- Carries the undriven end of a sludge auger and must come out endways, so that the auger can be lifted away.
- Datum: outer face of the hood's end plate; positive toward the auger.
- Bearing 1208 (40 mm bore) from -3.5 to 14.5.
- Hardened seal sleeve, 45 mm outside, 40.1 bore, 39 long, from 14.5 to 53.5. No water may pass under it.
- The auger ends in a socket: bore 28 mm, 30 deep, M12 thread on the axis behind it. Its face lies nominally at 62.5 but may be 6 mm off either way. Shim rings 28 × 40 are at hand.
- Access only from outside, through the bearing.
- Load: 3 kN radial at the bearing, turning at 120 rpm, in gritty water.
- 60 a year.

Access from outside leads to a hollow stub with one long M12 screw through it. The screw's head sits in a 20 mm counterbore, and the screw draws the stub against shims on the socket's face. A 28 mm spigot, 28 long, centres the joint, and 0 to 12 mm of shims take up the error.

With 12 mm of shims the lever is 63 mm, so 3 kN gives 189 N m. About 40 kN of screw preload on the 28 × 40 ring holds the faces shut up to 299 N m.

Stainless 420, bought quenched and tempered, is turned from each end. The seals run on the sleeve, so the stub needs no hardening.

The bearing seat is 40.02 mm. Only the last 26 mm under the sleeve grows to 40.14, so the sleeve slides over the bearing seat before it grips. It stops on a 44.5 mm collar. A groove takes the bearing's circlip. O-ring grooves seal sleeve and spigot.

The model, in OpenSCAD:

```openscad
// Tail stub.

$fn = 96;
eps = 0.01;

BEARING_GRIP = 0.02;  // interference of the ring that turns
SMALL_GROOVE = [2.3, 2];
CLEAR_12 = 13.5;
STUB_SHOULDERS = [56, 56.5];
STUB_SPIGOT = [28, 28];
// 22208 and 1208: the drive end is held, the tail floats either way
BEARING_WS = [23, 18];
BEARING_SEAT = 17;
TAIL_FLOAT = 2.5;
SLEEVE_L = STUB_SHOULDERS[0] - BEARING_SEAT;

EDGE = 0.5;       // chamfer of the outer corners
BORE_EDGE = 0.1;  // chamfer of the bore's corners

BEARING_Z = [BEARING_SEAT - BEARING_WS[0], BEARING_SEAT - BEARING_WS[1] - TAIL_FLOAT];
JOURNAL_D = 40 + BEARING_GRIP;
SLEEVE_D = 45;
SLEEVE_BORE = 40.1;
SLEEVE_GRIP = 0.04;
TAIL_END = BEARING_Z[1] - 6.5;
TAIL_SCREW_Z = 18;
TAIL_SCREW_HEAD = 20;
TAIL_SLEEVE_Z = BEARING_SEAT - TAIL_FLOAT;
TAIL_SEAT = SLEEVE_BORE + SLEEVE_GRIP;
TAIL_TIP = STUB_SHOULDERS[1] + STUB_SPIGOT[1];
TAIL_RAMP = TAIL_SLEEVE_Z + SLEEVE_L / 3;  // from here on the sleeve grips
TAIL_SHOULDER_Z = TAIL_SLEEVE_Z + SLEEVE_L;
TAIL_SHOULDER_D = SLEEVE_D - 0.5;
TAIL_SPIGOT_D = STUB_SPIGOT[0] - 0.04;

// grooves: [diameter, start, width]
TAIL_GROOVE = [37.5, BEARING_Z[1] - 1.85, 1.85];  // DIN 471 40 x 1.75
TAIL_SLEEVE_GROOVE = [40 - SMALL_GROOVE[0], TAIL_SLEEVE_Z + SLEEVE_L / 4, SMALL_GROOVE[1]];
SPIGOT_GROOVE = [STUB_SPIGOT[0] - SMALL_GROOVE[0], TAIL_TIP - 7, SMALL_GROOVE[1]];

// The face that the stub is revolved from
module half_section() {
    polygon([
        // journal
        [JOURNAL_D / 2 - EDGE, TAIL_END],
        [JOURNAL_D / 2, TAIL_END + EDGE],
        [JOURNAL_D / 2, TAIL_RAMP - EDGE],
        // sleeve seat
        [TAIL_SEAT / 2, TAIL_RAMP + EDGE],
        [TAIL_SEAT / 2, TAIL_SHOULDER_Z],
        // shoulder
        [TAIL_SHOULDER_D / 2 - EDGE, TAIL_SHOULDER_Z],
        [TAIL_SHOULDER_D / 2, TAIL_SHOULDER_Z + EDGE],
        [TAIL_SHOULDER_D / 2, STUB_SHOULDERS[1] - EDGE],
        [TAIL_SHOULDER_D / 2 - EDGE, STUB_SHOULDERS[1]],
        // spigot
        [TAIL_SPIGOT_D / 2, STUB_SHOULDERS[1]],
        [TAIL_SPIGOT_D / 2, TAIL_TIP - EDGE],
        [TAIL_SPIGOT_D / 2 - EDGE, TAIL_TIP],
        // screw hole
        [CLEAR_12 / 2 + BORE_EDGE, TAIL_TIP],
        [CLEAR_12 / 2, TAIL_TIP - BORE_EDGE],
        [CLEAR_12 / 2, TAIL_SCREW_Z + BORE_EDGE],
        [CLEAR_12 / 2 + BORE_EDGE, TAIL_SCREW_Z],
        // screw head
        [TAIL_SCREW_HEAD / 2, TAIL_SCREW_Z],
        [TAIL_SCREW_HEAD / 2, TAIL_END + BORE_EDGE],
        [TAIL_SCREW_HEAD / 2 + BORE_EDGE, TAIL_END]
    ]);
}

module groove_cutter(d, start, width) {
    translate([0, 0, start])
        difference() {
            cylinder(r = d, h = width);
            translate([0, 0, -eps])
                cylinder(d = d, h = width + 2 * eps);
        }
}

difference() {
    rotate_extrude()
        half_section();
    for (groove = [TAIL_GROOVE, TAIL_SLEEVE_GROOVE, SPIGOT_GROOVE])
        groove_cutter(groove[0], groove[1], groove[2]);
}
```
